- Sits between the last gear of a robot arm and its motor, centres both in the wrist and seals the gear's grease.
- Measure from the gear's flange face, z = 0; the motor lies toward −z.
- Wrist: bore Ø54 mm H7, front face at z = −3, outside Ø74.
- Gear: Ø70, locating bore Ø47 in its flange, 2.1 mm deep; round that bore, a 50 × 1.5 O-ring in the flange's own groove seals on this part's face; twelve M3 screws on Ø64 pass through to the wrist.
- Motor: 40 mm square, pilot Ø30 × 2.5, two M4 on Ø46. Its 25 mm shaft must bottom at z = 12.
- Gear input hub: Ø15, back to z = −7, with a 15 × 24 × 5 seal.
- Peak torque 16 N m; the motor turns at up to 5,670 rpm.
- Grease on the gear side, leads and air on the other.
- 400 pieces a year.

Here one piece makes three others concentric: wrist, gear and motor. Turning suits that: the wrist plug, the motor's pilot bore and the seal seat are cut in one chucking. The gear's spigot, on the far side of the flange, takes a second, with the plug held in soft jaws bored to fit it.

Its length follows from the shaft: 25 − 12 = 13 mm from gear to motor. Of that, 10 mm is a Ø53.96 plug in the wrist's bore, with 0.04 mm of play, and 3 mm is a Ø70 flange between gear and wrist. A Ø46.96 spigot, 1.3 mm high, locates the gear.

The flange can be thin because the screws only squeeze it: 16 N m on a 32 mm radius is 500 N, or 42 N for each of twelve screws.

The seal sits in a Ø24 seat 5 mm deep, against a small lip on the gear side. The two motor threads are blind, 8.5 mm deep, so grease cannot pass them. 6061-T6 is light, which counts at the end of an arm; the visible flange edge is painted.

The model, in FreeCAD:

```python
"""J6 adapter."""

import math
import FreeCAD as App
import Part
from FreeCAD import Vector

LEAD_IN = 0.5
PLAY = 0.04  # off the diameter of every pilot
Z = Vector(0, 0, 1)
PITCH = {4: 0.7}
CLEAR = {3: 3.4}


class Gear:
    """Hat-type strain wave unit along z, the flexspline's brim on z = 0."""

    def __init__(self, outer_d, outer_pcd, screws, hub):
        self.outer_d = outer_d
        self.outer_pcd = outer_pcd
        self.screws = screws
        self.hub = hub  # the ground hub of the wave generator, on which the lip seal runs


class Servo:
    """AC servo along z, its flange on z = 0 and its body below."""

    def __init__(self, frame, pilot_d, pcd):
        self.frame = frame
        self.pilot_d = pilot_d
        self.pcd = pcd


GEAR_6 = Gear(outer_d=70, outer_pcd=64, screws=12, hub=15)
SPIGOT = 1.3
SERVO_50 = Servo(frame=40, pilot_d=30, pcd=46)


def spun(profile, at=Vector(0, 0, 0)):
    """An outline of (radius, height) turned about an axis."""
    points = [Vector(r, 0, z) for r, z in profile]
    face = Part.Face(Part.makePolygon(points + points[:1]))
    return face.revolve(Vector(0, 0, 0), Z, 360).translated(at)


def polar(radius, degrees, z=0):
    return Vector(radius * math.cos(math.radians(degrees)), radius * math.sin(math.radians(degrees)), z)


def circle_of(pcd, count, z=0):
    """Points on a bolt circle, the first half a step from x."""
    return [polar(pcd / 2, (k + 0.5) * 360 / count, z) for k in range(count)]


def drill(at, d, depth):
    """Through holes from the points `at` along z."""
    return [Part.makeCylinder(d / 2, depth + 1, p - Z * 0.5) for p in at]


def tap(at, d, depth):
    """Blind tapped holes from the points `at` along z."""
    r, core = d / 2, round(d - PITCH[d], 1) / 2
    drilled = depth + 2 * PITCH[d]  # depth of the drill's full diameter
    profile = [(0, -0.5), (r, -0.5), (r, depth), (core, depth), (core, drilled), (0, drilled + 0.6 * core)]
    return [spun(profile, p) for p in at]


NOSE_BORE = 54
J6_FLANGE = 3
J6_ADAPTER = 13
SEAL_6 = (GEAR_6.hub, 24, 5)


def step_out(r, z):
    """The two corners of a chamfer on a shaft of radius r that starts at z."""
    return [(r - LEAD_IN, z), (r, z + LEAD_IN)]


def step_in(r, z):
    """The same at the mouth of a bore."""
    return [(r, z + LEAD_IN), (r + LEAD_IN, z)]


def motor_spots(servo, z=0):
    return circle_of(servo.pcd, 4, z)[:: 1 if servo.frame == 60 else 2]


def ring_spots(gear, z=0):
    return circle_of(gear.outer_pcd, gear.screws, z)


def rim_bore(gear):
    return gear.outer_pcd - 17


def spigot(gear):
    """The corners of a pilot in the flexspline's rim."""
    r = (rim_bore(gear) - PLAY) / 2
    return [(r, 0), (r, SPIGOT - 0.3), (r - 0.3, SPIGOT)]


def seal_seat(seal, servo):
    """From the gear's side of an adapter to the motor's pilot: a shoulder and the seat of the lip seal."""
    _, seat, width = seal
    return [(seat / 2 - 2, SPIGOT), (seat / 2 - 2, 0), (seat / 2, 0), *step_in(seat / 2, -width), (servo.pilot_d / 2, -width)]


J6_ADAPTER_PROFILE = [
    *step_in(SERVO_50.pilot_d / 2, -J6_ADAPTER),
    *step_out((NOSE_BORE - PLAY) / 2, -J6_ADAPTER),
    ((NOSE_BORE - PLAY) / 2, -J6_FLANGE),
    *step_out(GEAR_6.outer_d / 2, -J6_FLANGE),
    (GEAR_6.outer_d / 2, 0),
    *spigot(GEAR_6),
    *seal_seat(SEAL_6, SERVO_50),
]
J6_ADAPTER_HOLES = {
    "gear screws": drill(ring_spots(GEAR_6, -J6_FLANGE), CLEAR[3], J6_FLANGE),
    "motor screws": tap(motor_spots(SERVO_50, -J6_ADAPTER), 4, 8.5),
}

piece = spun(J6_ADAPTER_PROFILE)
for tools in J6_ADAPTER_HOLES.values():
    piece = piece.cut(tools)

result = piece
Part.show(result)
```
